The shaft drives a strain wave reducer at up to 5,000 r/min and 2.9 Nm, and the robot's cables run through it. From its rear end, z = 0, it meets:

- lip seals for a 38 mm shaft, at z = 0.5 to 5.5 and 44 to 49;
- ball bearings, 40 mm bore and 7 wide, from z = 6 and z = 35;
- a retainer washer, 40.4 x 47 x 0.5 mm, from z = 13;
- a flexible bearing, 45 mm bore and 9 wide, from z = 13.5, whose inner ring is 48.4 mm outside. It must be sprung oval, 0.33 mm above and below its mean radius;
- a pulley on the front end, z = 55.5, with a 29 mm spigot and six M3 screws on a 33.5 mm circle, the first at 49 degrees, entering up to 6 mm.

The oval brings thrust of up to 470 N either way. It must run true to the ball bearings within microns. Plan for 2,000 a year.

A separate cam would add a fit between oval and bearings, so cam and shaft are one piece of 42CrMo4. It is turned from heat-treated tube and its journals are ground. The cam is milled last, from those journals.

The oval measures 45.67 by 44.35 mm, cut from a 46.2 mm blank. A 47.6 mm collar, 1.5 mm wide, stops the flexible bearing in front; it stays lower than that bearing's 48.4 mm inner ring. The retainer stops it behind.

Forward thrust passes from the 43 mm waist's shoulder to the front bearing. Rearward thrust passes from the cam's end, through the retainer, to the rear one. Both journals are 40.01 mm for a press fit.

The ends are 38 mm, plated where the seal lips run. With the 29 mm bore, that leaves 0.75 mm of steel on either side of the M3 threads. Between z = 22 and 45.5 the bore is relieved to 29.4 mm.

CAD program (build123d, mm):

```python
"""Input shaft."""

from math import cos, radians, sin, tan
from build123d import *

LENGTH = 55.5
EDGE, FINE_EDGE, ROOT = 0.5, 0.3, 0.4
BEARING_PRESS = 0.01  # k5
SHAFT_D, BORE_D = 38, 29
SHAFT_CIRCLE, SHAFT_BOLTS, SHAFT_THREAD, SHAFT_THREAD_DEPTH = 33.5, 6, 3, 6  # M3
SHAFT_ANGLE = 49
PITCH = {2: 0.4, 3: 0.5, 4: 0.7}  # ISO 261, coarse
TAP_ROOM = 4  # pitches drilled past a blind thread
DRILL_POINT = 140
LIFT = 0.33  # the cam's rise above its mean radius
CAM_D, CAM_WIDTH = 45, 9  # flexible bearing 45 x 60 x 9
RETAINER_T = 0.5
CAM_BLANK_D, COLLAR_D, COLLAR_WIDTH, WAIST_D = 46.2, 47.6, 1.5, 43
RELIEF_D, RELIEF_REAR, RELIEF_FRONT, RELIEF_RAMP = 29.4, 22, 45.5, 0.6
JOURNAL_D = 40
BEARING_WIDTH = 7
REAR_BEARING, BEARING_SPAN = 6, 29
FRONT_BEARING = REAR_BEARING + BEARING_SPAN
CAM_REAR = REAR_BEARING + BEARING_WIDTH + RETAINER_T
CAM_FRONT = CAM_REAR + CAM_WIDTH
FRONT_SHOULDER = FRONT_BEARING + BEARING_WIDTH
SHAFT_OUTSIDE = [
    (SHAFT_D / 2, 0, "C", EDGE),
    (SHAFT_D / 2, REAR_BEARING - EDGE, "R", ROOT),
    ((JOURNAL_D + BEARING_PRESS) / 2, REAR_BEARING - EDGE, "C", EDGE),
    ((JOURNAL_D + BEARING_PRESS) / 2, CAM_REAR, "R", 0.2),
    (WAIST_D / 2, CAM_REAR),
    (CAM_BLANK_D / 2, CAM_REAR + 2 * EDGE),
    (CAM_BLANK_D / 2, CAM_FRONT),
    (COLLAR_D / 2, CAM_FRONT),
    (COLLAR_D / 2, CAM_FRONT + COLLAR_WIDTH, "C", EDGE),
    (WAIST_D / 2, CAM_FRONT + COLLAR_WIDTH, "R", 1),
    (WAIST_D / 2, FRONT_BEARING, "C", 0.2),
    ((JOURNAL_D + BEARING_PRESS) / 2, FRONT_BEARING, "R", 0.2),
    ((JOURNAL_D + BEARING_PRESS) / 2, FRONT_SHOULDER + EDGE, "C", EDGE),
    (SHAFT_D / 2, FRONT_SHOULDER + EDGE, "R", ROOT),
    (SHAFT_D / 2, LENGTH, "C", FINE_EDGE),
]
SHAFT_INSIDE = [
    (BORE_D / 2, LENGTH, "C", EDGE),
    (BORE_D / 2, RELIEF_FRONT),
    (RELIEF_D / 2, RELIEF_FRONT - RELIEF_RAMP),
    (RELIEF_D / 2, RELIEF_REAR + RELIEF_RAMP),
    (BORE_D / 2, RELIEF_REAR),
    (BORE_D / 2, 0, "C", EDGE),
]


def polar(r, angle):
    return r * cos(radians(angle)), r * sin(radians(angle))


def spaced(count, first=0):
    return [first + 360 * k / count for k in range(count)]


def on_circle(d, angles, z, from_rear=False):
    """Places for holes on a circle, entered from the front or from the rear."""
    return [Pos(*polar(d / 2, a), z) * Rot(180 * from_rear, 0, 0) for a in angles]


def half_section(corners):
    """The sketch of a half section, in the XZ plane."""
    with BuildSketch() as sketch:
        with BuildLine():
            Polyline([c[:2] for c in corners], close=True)
        make_face()
        for r, z, kind, size in (c for c in corners if len(c) == 4):
            corner = sketch.vertices().sort_by_distance((r, z, 0))[0]
            chamfer(corner, size) if kind == "C" else fillet(corner, size)
    return Plane.XZ * sketch.sketch


def drilled_depth(thread, depth):
    return depth + TAP_ROOM * PITCH[thread]


def blind_hole(d, depth, drill, drill_depth):
    """A tapped or reamed hole along -z, with the drilled hole and its point below it."""
    point = drill / 2 / tan(radians(DRILL_POINT / 2))
    with BuildPart() as hole:
        revolve(half_section([(0, 0), (d / 2, 0), (d / 2, -depth), (drill / 2, -depth), (drill / 2, -drill_depth), (0, -drill_depth - point)]), Axis.Z)
    return hole.part


def tapped_hole(thread, depth):
    return blind_hole(thread, depth, thread - PITCH[thread], drilled_depth(thread, depth))


thread = tapped_hole(SHAFT_THREAD, SHAFT_THREAD_DEPTH)
with BuildPart() as shaft:
    revolve(half_section(SHAFT_OUTSIDE + SHAFT_INSIDE), Axis.Z)
    # The cam is cut last, from the ground journals; it is milled, since the grinder cuts only rounds
    with BuildSketch(Plane.XY.offset(CAM_FRONT)):
        Circle(COLLAR_D / 2)
        Ellipse((CAM_D + BEARING_PRESS) / 2 + LIFT, (CAM_D + BEARING_PRESS) / 2 - LIFT, mode=Mode.SUBTRACT)
    extrude(amount=-CAM_WIDTH, mode=Mode.SUBTRACT)
    with Locations(on_circle(SHAFT_CIRCLE, spaced(SHAFT_BOLTS, SHAFT_ANGLE), LENGTH)):
        add(thread, mode=Mode.SUBTRACT)

result = shaft.part
```
